When a fast linear slide overruns, a shock absorber under its saddle takes the blow. This piece holds one absorber. Sizes in mm; height from the saddle's underside, upward positive.

- Absorber: thread M33 × 1.5, axis level at −9.5; blow of 15 kN along it. A lock ring, 40 across, tightens beside the holder.
- Saddle: aluminium, 20 thick. A pocket 2 deep, 25.6 along the blow and 104 across it; over the axis it is 38 wide and 11.5 deep.
- Two M12 screws come down through the saddle, 62 apart across the blow.
- The beam passes below at −32.5.
- Four per machine, 400 a year.

The gap is so low that the thread can keep only a thin wall. A ring 40 mm across, like the lock ring, leaves 3.5 mm over and under the thread. It passes 3 mm above the beam and 1 mm under the deep pocket's floor.

Two ears, 84 mm over all and 20 high, take the screws. In a blow each half bends with 7.5 kN × 20 mm = 150 N m. The two 3.5 mm walls, 25 deep, have 729 mm³: 206 MPa. S355 yields at about 345, whereas S235 would have almost nothing left.

The ears sit 2 mm deep in the saddle's pocket, so a shoulder takes the blow, not just the screws. On about 88 mm² that presses the aluminium with 170 MPa.

The outline is flat, so I cut it by laser from 25 mm plate, then drill and tap three threads. Rolled plate can be 1 mm too thick, and the pocket leaves only 0.6 mm, so a piece that measures over 25.4 mm is first milled to 25.

CAD program (build123d, mm):

```python
"""Absorber holder. x runs along the blow; z = 0 lies 12 mm below the saddle's underside."""

from functools import cache
from typing import NamedTuple
from build123d import *

CUT = Mode.SUBTRACT
HERE = Location()
PITCH = {3: 0.5, 4: 0.7, 5: 0.8, 6: 1, 8: 1.25, 10: 1.5, 12: 1.75, 16: 2, 20: 2.5}


class Round(NamedTuple):
    """A turned shape along z from start: steps (diameter, up to z), or (diameter, diameter, up to z) for a cone."""
    outside: list
    inside: list = ()
    start: float = 0
    edge: float = 0.5


class Holes(NamedTuple):
    """Like holes; each place is a mouth, with z out of the metal."""
    places: list
    d: float
    depth: float
    pitch: float = 0
    blind: bool = False
    sink: tuple = ()
    ream: bool = False


def row(count, pitch, middle=0):
    return [middle + (k - (count - 1) / 2) * pitch for k in range(count)]


def grid(first, second):
    return [(u, v) for u in first for v in second]


def toward(face):
    return Vector(*[int(face[0] + "1") * (axis == face[1]) for axis in "XYZ"])


def on(face, level, points):
    """Places on the face that looks along "+X", "-Z" and so on; points give the other two coordinates."""
    k = "XYZ".index(face[1])
    return [Plane((*p[:k], level, *p[k:]), (0, 1, 0) if k == 0 else (1, 0, 0), toward(face)).location for p in points]


def tapped(places, size, depth, blind=True, pitch=0):
    return Holes(places, size, depth, pitch or PITCH[size], blind)


RAIL = (20, 17.5, 14.6, 2000, 60, 5, (6, 9.5, 8.5))  # width, height, waist, length, pitch, screw; its hole, and counterbore with depth
BLOCK = (63, 42, 30, 77.5, 50.5, 40, 53, 6, 10)  # flange, body, height, length, steel length, holes along and across, thread, depth
TOP_SEAT = -RAIL[1]
PAD_DEPTH = 0.5
SADDLE_UNDER = TOP_SEAT + BLOCK[2] - PAD_DEPTH
ABSORBER_D = 33
ABSORBER_PITCH = 1.5
ABSORBER_Z = 2.5
HOLDER_THICK = 25
HOLDER_WIDE = 84
HOLDER_EAR = 20
HOLDER_RING = 40
HOLDER_SCREWS = grid([0], row(2, 62))
HOLDER_TOP = SADDLE_UNDER + 2  # it is let into the saddle, so that a shoulder takes the blow
HOLDER_EARS = row(2, HOLDER_WIDE), (HOLDER_TOP - HOLDER_EAR, HOLDER_TOP)
HOLDER_HOLES = [tapped(on("+X", HOLDER_THICK / 2, [(0, ABSORBER_Z)]), ABSORBER_D, HOLDER_THICK, False, ABSORBER_PITCH), tapped(on("+Z", HOLDER_TOP, HOLDER_SCREWS), 12, HOLDER_EAR, False)]


def outline(corners):
    """A sketch through corners (u, v), or (u, v, radius) where one is rounded."""
    with BuildSketch() as sketch:
        Polygon(*[corner[:2] for corner in corners], align=None)
        for u, v, *radius in corners:
            if radius:
                fillet(sketch.vertices().sort_by_distance((u, v))[0], *radius)
    return sketch.face()


def oblong(u, v, radius=0):
    """A rectangle between the two values of u and of v."""
    return outline([(a, b, radius) if radius else (a, b) for a, b in ((u[0], v[0]), (u[1], v[0]), (u[1], v[1]), (u[0], v[1]))])


def disc(radius, centre=(0, 0)):
    with BuildSketch() as sketch:
        with Locations(centre):
            Circle(radius)
    return sketch.face()


def flat_at(axis, level):
    return {"X": Plane.YZ.offset(level), "Y": Plane.XZ.offset(-level), "Z": Plane.XY.offset(level)}[axis]


def slab(sketch, axis, low, high, mode=Mode.ADD):
    """Extrudes a sketch along an axis; the sketch's u and v are the other two coordinates."""
    return extrude(flat_at(axis, low) * sketch, high - low, dir=toward("+" + axis), mode=mode)


def profile(shape):
    """Corners (radius, z) round the section of a turned shape, with its square edges broken."""
    def side(steps):
        lows = [shape.start, *[step[-1] for step in steps]]
        return [p for low, (*d, top) in zip(lows, steps) for p in ((d[0] / 2, low), (d[-1] / 2, top))]

    end = shape.outside[-1][-1]
    bore = list(shape.inside) if shape.inside and shape.inside[-1][-1] == end else [*shape.inside, (0, end)]
    points = [Vector(p) for p in dict.fromkeys(side(shape.outside) + side(bore)[::-1])]
    corners = []
    for before, point, after in zip([points[-1], *points], points, [*points[1:], points[0]]):
        legs = before - point, after - point
        if shape.edge and point.X and legs[1].normalized().cross(legs[0].normalized()).Z > 0.999 and min(leg.length for leg in legs) > max(2.1 * shape.edge, 1.3):
            corners += [point + leg.normalized() * shape.edge for leg in legs]
        else:
            corners.append(point)
    return [(p.X, p.Y) for p in corners]


def turn(shape, place=HERE, mode=Mode.ADD, angle=360):
    """Revolves a turned shape, or corners (radius, z), about a place's z."""
    sketch = outline(profile(shape) if isinstance(shape, Round) else shape)
    return revolve(place * Plane.XZ.location * sketch, place.z_axis, angle, mode=mode)


def tap_drill(holes):
    return round(holes.d - holes.pitch + 0.01, 1) if holes.d < 14 else holes.d - holes.pitch


def first_drill(holes):
    return tap_drill(holes) if holes.pitch else round(holes.d - (0.2 if holes.d < 13 else 0.5), 1) if holes.ream else holes.d


def drilled_depth(holes):
    """To the end of the full diameter: a blind thread has two pitches of drilled hole under it."""
    return holes.depth + 2 * holes.pitch * holes.blind


def drill(tables):
    for holes in tables:
        r, point = holes.d / 2, first_drill(holes) / 2
        mouth = [(holes.sink[0] / 2, 0), (holes.sink[0] / 2, -holes.sink[1]), (r, -holes.sink[1])] if holes.sink else [(r, 0)]
        floor = [(point, -holes.depth), (point, -drilled_depth(holes)), (0, -drilled_depth(holes) - 0.6 * point)] if holes.blind else [(0, -holes.depth)]
        with BuildPart() as hole:
            turn(list(dict.fromkeys([(0, 0), *mouth, (r, -holes.depth), *floor])))
        with Locations(*holes.places):
            add(hole.part, mode=CUT)


@cache
def make_absorber_holder():
    with BuildPart() as holder:
        slab(oblong(*HOLDER_EARS, 2), "X", *row(2, HOLDER_THICK))
        slab(disc(HOLDER_RING / 2, (0, ABSORBER_Z)), "X", *row(2, HOLDER_THICK))
        fillet(holder.edges().filter_by(Axis.X).filter_by_position(Axis.Y, *row(2, HOLDER_RING)), 2)
        drill(HOLDER_HOLES)
    return holder.part


result = make_absorber_holder()
```
